On a vacuum chamber, a small vent valve stands on a polycarbonate lid. This part joins the two, because the valve's taper thread could split the plastic. The lid's top face is the datum.
- Lid port: G1/4, tapped to 13.6 mm deep, with a smooth mouth 13.7 mm in diameter and 2.15 mm deep, countersunk to 14.3 mm at the face. An 11 × 1.5 O-ring seals there.
- Tightening is limited to 2 N m, and the pressure on the plastic to 15 MPa.
- Valve: an R1/4 taper stud, sealed with tape, which enters 8.5 mm. It is turned until its handle faces outward, while this part is held with a spanner.
- The air passage is at least 5 mm.
- Yearly need: 600.

Brass takes the wedging of the valve's taper, so the plastic sees only a parallel thread, an O-ring and a flat shoulder. The part is turned from 17.462 mm hexagon bar and nickel plated.

The G1/4 stud is 11.5 mm long. The relief under its shoulder is 11.36 mm across and doubles as the O-ring's groove: against the 13.7 mm mouth it leaves 1.17 mm for a 1.5 mm cord, a squeeze of 22%. The shoulder bears on a ring from 14.3 to 17.1 mm, about 69 mm². At 2 N m the thread pulls with some 760 N, so the plastic sees 11 MPa.

Above a 5.5 mm hexagon, the body is round, 17 mm across, and holds the Rp1/4 socket. Its thread is 10.6 mm deep, which leaves the valve's stud 2.1 mm to spare, and the wall outside the thread is 1.9 mm. The drill's cone narrows to the 5.5 mm bore level with the shoulder, so the grooved neck keeps 2.9 mm of wall.

CAD program (CadQuery, mm):

```python
"""Valve adapter."""

from math import cos, radians, tan
import cadquery as cq

G14 = (13.157, 1.337)  # ISO 228 G1/4, parallel: in the lid it is sealed by an O-ring
R14 = G14
R14_CORE = 11.5
EDGE_BREAK = 0.3
RELIEF = 2.15  # groove between a thread and its shoulder
ADAPTER_AF, ADAPTER_HEX_H, ADAPTER_D, ADAPTER_H = 17.462, 5.5, 17, 14.5
ADAPTER_STUD_L, ADAPTER_THREAD_L, ADAPTER_DRILL_L, VENT_BORE = 11.5, 10.6, 12.7, 5.5


def lead_in(thread):
    """Size of a thread's chamfer and depth of its relief: to just below the root."""
    return round(0.7 * thread[1], 1)


def stud(thread, length):
    """Outline (radius, z) of a male thread that points down, from its tip to its shoulder."""
    r, c = thread[0] / 2, lead_in(thread)
    return [(r - c, -length), (r, c - length), (r, -RELIEF), (r - c, -RELIEF), (r - c, 0)]


def hexagon(flats, low, high):
    """Outline that turns a hexagon's corners off at 30 degrees."""
    face, corner = 0.49 * flats, 0.58 * flats
    drop = (corner - face) * tan(radians(30))
    return [(face, low), (corner, low + drop), (corner, high - drop), (face, high)]


def fitting(outline, flats, bore):
    """Hexagon bar, turned to an outline and drilled through; one flat faces -y."""
    bar = (
        cq.Workplane("XY")
        .polygon(6, flats / cos(radians(30)))
        .extrude(outline[-1][1] - outline[0][1], both=True)
    )
    turned = (
        cq.Workplane("XZ")
        .polyline([(bore / 2, outline[0][1]), *outline, (bore / 2, outline[-1][1])])
        .close()
        .revolve(360, (0, 0, 0), (0, 1, 0))
    )
    return turned.intersect(bar)


def drilled(d, depth):
    """The room that a 118 degree drill leaves below z = 0."""
    return (
        cq.Workplane("XZ")
        .polyline([(0, 0), (0, -depth - 0.3 * d), (d / 2, -depth), (d / 2, 0)])
        .close()
        .revolve(360, (0, 0, 0), (0, 1, 0))
    )


ADAPTER_STUD = stud(G14, ADAPTER_STUD_L)
ADAPTER_SOCKET = [(ADAPTER_D / 2, ADAPTER_HEX_H), (ADAPTER_D / 2, ADAPTER_H - EDGE_BREAK), (ADAPTER_D / 2 - EDGE_BREAK, ADAPTER_H)]

adapter = (
    fitting(ADAPTER_STUD + hexagon(ADAPTER_AF, 0, ADAPTER_HEX_H) + ADAPTER_SOCKET, ADAPTER_AF, VENT_BORE)
    .cut(drilled(R14_CORE, ADAPTER_DRILL_L).translate((0, 0, ADAPTER_H)))
    .faces(">Z")
    .workplane(origin=(0, 0, ADAPTER_H))
    .hole(R14[0], ADAPTER_THREAD_L)
)

result = adapter
```
